On the front body of a mower a glossy cover hides a raised part of the hood and forms the base for a satellite antenna module. Datum: ground under the drive axle's middle; nose −y, z up, mm.
- Deck that it stands on: z 215 at y −66, falling 0.8° to the nose, which is near y −400. Its rear edge is rounded by 4 mm, so it is flat only ahead of y −69.3.
- Hood's raised part: 94 wide, y −84 to −260, flat top at z 236.
- Antenna module: 0.5 kg on a sleeve 118 wide, y −80 to −242; needs a level seat. Four 3.9 mm screws come up from the hood at (±24, −106), (±24, −218) and clamp it through the cover.
- Cable: 12 mm passage at (0, −112).
- Front fixing: a 3.9 mm thread-forming screw from below at (0, −323).
- Badge: up to 75 across, 2 thick, over that screw.
- Full sun, rain; 3,000 a year.

Gloss in full sun points to ASA, and the volume to an injection mould. The shell is 3 mm thick. Its level top lies at z 239, directly on the hood's raised part, so the module's four screws clamp solid plastic and don't dent a hollow shell.

At the foot the cover is about 134 mm wide. The sides lean in by 6°, which releases it from the mould and still leaves a flat wide enough for the 118 mm sleeve. Ahead of y −268 the top slopes down by 8.5° towards the nose.

The open edge is cut to the deck's slight fall, so it closes without a gap at the sides and the nose. At the rear it closes because the wall's outer face meets the deck at y −69.5, just ahead of the rounded edge. A wall 2.5 mm further back, at y −67.0, would stand over the rounding and leave a gap of 0.7 mm. The sleeve, from y −80, still has its flat. An 8 mm boss ends on the deck's plane and takes the front screw.

That boss would risk a sink mark on a glossy face. It stands under a raised plinth for the badge, which hides it.

The model, in CadQuery:

```python
"""Hump cover."""

import math
import cadquery as cq

WALL = 3
TUB_DRAFT = 0.6
PILOT = 3.1
CLEAR = {3: 3.4, 4: 4.5, 5: 5.5, 6: 6.6}
SIDES = (1, -1)
BACK_Y = -66
COVER_TOP = 215
COVER_SLOPE = 0.8
NOSE_SCREW = (0, -323)
HUMP_PLAN, HUMP_Z, HUMP_KNEE, HUMP_SLOPE = [(68, -40, 12), (68, -290, 300), (51, -389, 42)], 239, -268, 8.5
BADGE_PLAN, BADGE_Y, BADGE_H = [(0, 45, 40), (30, 38, 11), (41, 22, 14), (32, -37, 12), (0, -41, 60)], -323, 5
CABLE_Y = -112
NECK_SCREWS = [(24, -106), (24, -218)]


def tan(degrees):
    return math.tan(math.radians(degrees))


def paired(points):
    """Each point and its mirror image."""
    return [(s * p[0], *p[1:]) for p in points for s in SIDES]


def both(half):
    return half + [(-p[0], *p[1:]) for p in reversed(half) if p[0]]


def oblong(x, y0, y1, r):
    return both([(x, y0, r), (x, y1, r)])


def corner_arcs(points, by=0.0, z=0.0):
    """Start, middle, end, centre and angle of each corner's arc, with the outline moved inward by so much."""
    spots = [cq.Vector(p[0], p[1], z) for p in points]
    turn = math.copysign(1, sum(a.cross(b).z for a, b in zip(spots, spots[1:] + spots[:1])))
    arcs = []
    for k, spot in enumerate(spots):
        into, away = (spot - spots[k - 1]).normalized(), (spots[(k + 1) % len(spots)] - spot).normalized()
        bend = math.atan2(into.cross(away).z, into.dot(away))
        left = cq.Vector(-into.y - away.y, into.x + away.x, 0).normalized()
        spot = spot + left * (turn * by / math.cos(bend / 2))
        r = points[k][2] if len(points[k]) > 2 else 0
        r = r and max(r - by * turn * math.copysign(1, bend), 0.3)
        reach, centre = r * abs(math.tan(bend / 2)), spot + left * math.copysign(r / math.cos(bend / 2), bend)
        arcs.append((spot - into * reach, centre - left * math.copysign(r, bend), spot + away * reach, centre, math.degrees(bend) * bool(r)))
    return arcs


def outline(points, by=0.0, z=0.0):
    """A face from corners (x, y, radius)."""
    arcs, edges = corner_arcs(points, by, z), []
    for arc, following in zip(arcs, arcs[1:] + arcs[:1]):
        if arc[4]:
            edges.append(cq.Edge.makeThreePointArc(*arc[:3]))
        if (arc[2] - following[0]).Length > 1e-6:
            edges.append(cq.Edge.makeLine(arc[2], following[0]))
    return cq.Face.makeFromWires(cq.Wire.assembleEdges(edges))


def tower(points, z0, z1, draft, by=0.0):
    """An outline at z0, extruded to z1 and narrowing by the draft; its walls are planes and cones."""
    far = by + abs(z1 - z0) * tan(draft)
    pairs = list(zip(corner_arcs(points, by, z0), corner_arcs(points, far, z1)))
    faces = [outline(points, by, z0), outline(points, far, z1)]
    for (a, b), (c, d) in zip(pairs, pairs[1:] + pairs[:1]):
        faces.append(cq.Face.makeFromWires(cq.Wire.makePolygon([a[2], c[0], d[0], b[2]], close=True)))
        section = cq.Wire.makePolygon([a[3], a[0], b[0], b[3]], close=True)
        corner = cq.Solid.revolve(section, [], abs(a[4]), a[3], a[3] + cq.Vector(0, 0, a[4]))
        faces += [face for face in corner.Faces() if face.geomType() == "CONE"]
    return cq.Solid.makeSolid(cq.Shell.makeShell(faces))


def along_x(points, x0, x1, by=0.0):
    """An outline in (y, z), extruded from x0 to x1."""
    face = outline(points, by).moved(cq.Location(cq.Plane.named("YZ", (x0, 0, 0))))
    return cq.Solid.extrudeLinear(face, cq.Vector(x1 - x0, 0, 0))


def peg(d, z0, z1, draft, at):
    """A round of diameter d at z0, narrowing toward z1 by the draft."""
    length = abs(z1 - z0)
    return cq.Solid.makeCone(d / 2, d / 2 - length * tan(draft), length, cq.Vector(at[0], at[1], z0), cq.Vector(0, 0, z1 - z0))


def pilot(z0, z1, at, d=PILOT):
    """A cored hole for a thread-forming screw that goes in at z0."""
    return peg(d + 0.15, z0, z1, TUB_DRAFT, at)


def boss(d, z0, z1, at):
    """A drafted boss from its root z0 to its tip z1, d across at the tip."""
    return peg(d + 2 * abs(z1 - z0) * tan(TUB_DRAFT), z0, z1, TUB_DRAFT, at)


BADGE_Z = HUMP_Z + (BADGE_Y - HUMP_KNEE) * tan(HUMP_SLOPE)


def on_crest_rim(edge):
    """Whether an edge bounds the hump's top, leaving out the two seams across the knee."""
    centre = edge.Center()
    seam = abs(centre.x) < 1 and -300 < centre.y < -200
    return edge.BoundingBox().zmin > 210 and not seam


def hump_body(by=0.0):
    crest = [(0, 150), (0, HUMP_Z), (HUMP_KNEE, HUMP_Z, 200), (-420, HUMP_Z - (420 + HUMP_KNEE) * tan(HUMP_SLOPE)), (-420, 150)]
    badge = (
        cq.Workplane(obj=tower(both(BADGE_PLAN), -4, BADGE_H - by, 25, by - 3))
        .faces("<Z")
        .edges()
        .fillet(3.5 - by)
        .rotate((0, 0, 0), (1, 0, 0), HUMP_SLOPE)
        .translate((0, BADGE_Y, BADGE_Z))
    )
    return (
        cq.Workplane(obj=tower(both(HUMP_PLAN), 203, 245, 6, by))
        .intersect(cq.Workplane(obj=along_x(crest, -99, 99, by)))
        .edges()
        .filter(on_crest_rim)
        .fillet(4 - by)
        # the rear wall stands ahead of the deck's rounded edge
        .intersect(cq.Workplane(obj=tower(oblong(99, -420, BACK_Y - 3, 9), 200, 245, 2, by)))
        .union(badge)
    )


deck = (
    cq.Workplane("XY")
    .box(198, 450, 30, centered=(True, False, False))
    .translate((0, -450 - BACK_Y, -30))
    .rotate((0, 0, 0), (1, 0, 0), COVER_SLOPE)
    .translate((0, BACK_Y, COVER_TOP))
)
cable_hole = cq.Workplane("XY", origin=(0, CABLE_Y, HUMP_Z + 1)).circle(12 / 2).extrude(-5)
neck_holes = cq.Workplane("XY", origin=(0, 0, HUMP_Z + 1)).pushPoints(paired(NECK_SCREWS)).circle(CLEAR[4] / 2).extrude(-5)

cover = (
    hump_body()
    .cut(hump_body(WALL))
    .union(cq.Workplane(obj=boss(8, BADGE_Z + BADGE_H - 1.5, 208, NOSE_SCREW)))
    .cut(deck)
    .cut(cq.Workplane(obj=pilot(205, BADGE_Z + 1, NOSE_SCREW)))
    .cut(cable_hole)
    .cut(neck_holes)
)

result = cover
```
